Design the box in which a 380 V three-phase motor is connected, 3,000 a year. It sits on a flat, bare aluminium deck on the motor. From the box centre, x runs across the shaft and y toward the fan.

- The deck has M5 threads at x ±24, y −28 and +44 mm. The winding leads come up through a 42 × 14 mm slot at y −42.
- A 1.5 mm rubber gasket lies on the deck and should be squeezed to 1.2 mm.
- The terminal board is 40 × 64 mm. It has two M5 screws 22 mm apart, and its studs end 37 mm above its underside.
- The lid is 114 mm square, with M5 screws on a 98 mm square and its own gasket.
- One side takes an M20 × 1.5 cable gland and a plugged spare. Their threads are 7 mm long and their hexagons up to 28 mm across corners.
- The supply earth needs its own M5 screw, and the box must be earthed to the motor.
- Protection is IP55.
- Room: 120 mm across, from y −60 to +70.

The box must keep water out, carry threads on several levels and conduct to earth. A die casting in A380 gives all of that in one piece, and 3,000 a year pays for the die.

It is 114 mm square and 50 mm high, with 3 mm walls at the mouth and a 4 mm floor. The board stands on pillars 10 mm above the underside, so its studs end at 47 mm, below the rim.

The inner wall bends round the four lid screws and leaves them outside the sealed space. Cores from below keep those corners from being solid lumps.

Inside the cable entries the wall is thickened to about 7.5 mm, enough for the 7 mm threads. A 28 mm spot face gives each a square seat on the drafted wall.

Four feet, 1.2 mm high, surround the fixing holes. They stop the gasket's squeeze at 1.2 mm. Left unpainted, they also earth the box through the bare deck. The supply earth has its own pillar, which ends 16 mm above the underside.

CAD program (FreeCAD, mm):

```python
"""Terminal box."""

import FreeCAD as App
import Part
from FreeCAD import Vector
from math import radians, sqrt, tan

WALL = 4
DRAFT = 1.5
PITCH = {5: 0.8, 6: 1, 8: 1.25, 10: 1.5, 20: 1.5}
CLEAR = {5: 5.5, 6: 6.6, 8: 9}
GASKET_SET = 1.2
BOX_W = 114
BOX_H = 50
LID_SCREW = 49
GLAND_Y = 25
GLAND_Z = 32
GLAND_X = BOX_W / 2 - 1
BOARD_Y = 10
BOARD_Z = 10
STUD_PITCH = 22
LEAD_Y = -42
LEAD_SLOT = (42, 14)
EARTH = (-38, -36, 16)
BOX_FEET, BOX_FOOT_R = [(x, y) for x in (-24, 24) for y in (-28, 44)], 4.5  # bare feet on the bare deck earth the frame and limit the gasket's squeeze
UP, SQUARE = Vector(0, 0, 1), ((1, 1), (-1, 1), (-1, -1), (1, -1))
LID_SCREWS = [(x * LID_SCREW, y * LID_SCREW) for x, y in SQUARE]
BOARD_SCREWS = [(0, BOARD_Y + y * STUD_PITCH / 2, BOARD_Z) for y in (-1, 1)]
ENTRIES = [(GLAND_X, y, GLAND_Z) for y in (GLAND_Y, -GLAND_Y)]


def outline(points, z, inset=0):
    """A wire through square (x, y) corners, counterclockwise; a third number rounds that corner."""
    corners = []
    for k, p in enumerate(points):
        last, following = points[k - 1], points[(k + 1) % len(points)]
        corner = Vector(p[0], p[1], z)
        before = (Vector(last[0], last[1], z) - corner).normalize()
        after = (Vector(following[0], following[1], z) - corner).normalize()
        turn = 1 if after.cross(before).z > 0 else -1
        diagonal = before + after
        corner = corner + diagonal * (turn * inset)
        r = p[2] - turn * inset if len(p) > 2 else 0
        corners.append((corner + before * r, corner + diagonal * (r * (1 - sqrt(0.5))), corner + after * r))
    edges = []
    for k, (start, middle, end) in enumerate(corners):
        if (end - start).Length > 1e-6:
            edges.append(Part.Arc(start, middle, end).toShape())
        edges.append(Part.LineSegment(end, corners[(k + 1) % len(corners)][0]).toShape())
    return Part.Wire(edges)


def slot_outline(z, inset=0):
    r = LEAD_SLOT[1] / 2 - inset
    x = (LEAD_SLOT[0] - LEAD_SLOT[1]) / 2
    a, b = Vector(-x, LEAD_Y - r, z), Vector(x, LEAD_Y - r, z)
    c, d = Vector(x, LEAD_Y + r, z), Vector(-x, LEAD_Y + r, z)
    return Part.Wire([
        Part.LineSegment(a, b).toShape(),
        Part.Arc(b, Vector(x + r, LEAD_Y, z), c).toShape(),
        Part.LineSegment(c, d).toShape(),
        Part.Arc(d, Vector(-x - r, LEAD_Y, z), a).toShape(),
    ])


def drafted(points, root, tip, angle=DRAFT):
    """The outline, drawn from z = root to z = tip and narrowing on the way."""
    inset = abs(tip - root) * tan(radians(angle))
    return Part.makeLoft([outline(points, root), outline(points, tip, inset)], True, True)


def pocket(points, mouth, floor, angle=DRAFT):
    p = drafted(points, mouth, floor, angle)
    return p.makeFillet(1.2, [e for e in p.Edges if abs(e.CenterOfMass.z - floor) < 0.01])


def peg(x, y, r, root, tip, angle=DRAFT):
    """A round boss or core pin that has the radius r at its tip."""
    height = abs(tip - root)
    direction = Vector(0, 0, 1 if tip > root else -1)
    return Part.makeCone(r + height * tan(radians(angle)), r, height, Vector(x, y, root), direction)


def drill(at, out, d, depth):
    """The room that a drill or tap leaves."""
    return Part.makeCylinder(d / 2, depth + 0.3, Vector(*at) + out * 0.3, out * -1)


def blind(at, out, d, depth):
    """The room that a blind tapped hole leaves, with its deeper core hole."""
    core, floor = round(d - PITCH[d], 1) / 2, depth + 2 * PITCH[d]
    return [
        drill(at, out, d, depth),
        Part.makeCylinder(core, floor, Vector(*at), out * -1),
        Part.makeCone(core, 0, core * tan(radians(20)), Vector(*at) - out * floor, out * -1),
    ]


def box_corners(inset=0):
    """The terminal box from above; its inside keeps clear of the four lid screws."""
    side, boss = BOX_W / 2 - inset, LID_SCREW - 5.5
    quarter = [(side, boss, 3), (boss, boss, 5.5), (boss, side, 3)] if inset else [(side, side, 8)]
    return [(x * c - y * s, x * s + y * c, r) for c, s in ((1, 0), (0, 1), (-1, 0), (0, -1)) for x, y, r in quarter]


def terminal_box_casting():
    p = drafted(box_corners(), BOX_H, 0, 1)
    p = p.cut(pocket(box_corners(3), BOX_H, WALL, 1.3))
    bosses = []
    for x, y, _ in ENTRIES:
        pad = drafted([(-3.5, -15), (3.5, -15), (3.5, 15), (-3.5, 15)], 1, BOX_H - 2, 1)
        bosses.append(pad.translated(Vector(x - 4.5, y, 0)))
    for x, y, z in BOARD_SCREWS + [EARTH]:
        bosses.append(peg(x, y, 5.2, 1, z))
    for x, y in BOX_FEET:
        bosses.append(peg(x, y, BOX_FOOT_R, 0, -GASKET_SET, 5))
    p = p.fuse(bosses).removeSplitter()
    cores = [peg(x, y, 3, 0, BOX_H - 18) for x, y in LID_SCREWS]
    cores.append(Part.makeLoft([slot_outline(WALL), slot_outline(0, WALL * tan(radians(3)))], True, True))
    return p.cut(cores)


casting = terminal_box_casting()

holes = []
# lid screws
for x, y in LID_SCREWS:
    holes += blind((x, y, BOX_H), UP, 5, 13)
# box screws
for x, y in BOX_FEET:
    holes.append(drill((x, y, WALL), UP, CLEAR[5], WALL + GASKET_SET))
# board screws
for at in BOARD_SCREWS:
    holes.append(drill(at, UP, 5, BOARD_Z))
# earth screw
holes += blind(EARTH, UP, 5, 10)
# gland seats and cable entries
for x, y, z in ENTRIES:
    holes.append(drill((x + 1, y, z), Vector(1, 0, 0), 28, 1))
    holes.append(drill((x, y, z), Vector(1, 0, 0), 20, 9))

result = casting.cut(holes).removeSplitter()
Part.show(result)
```
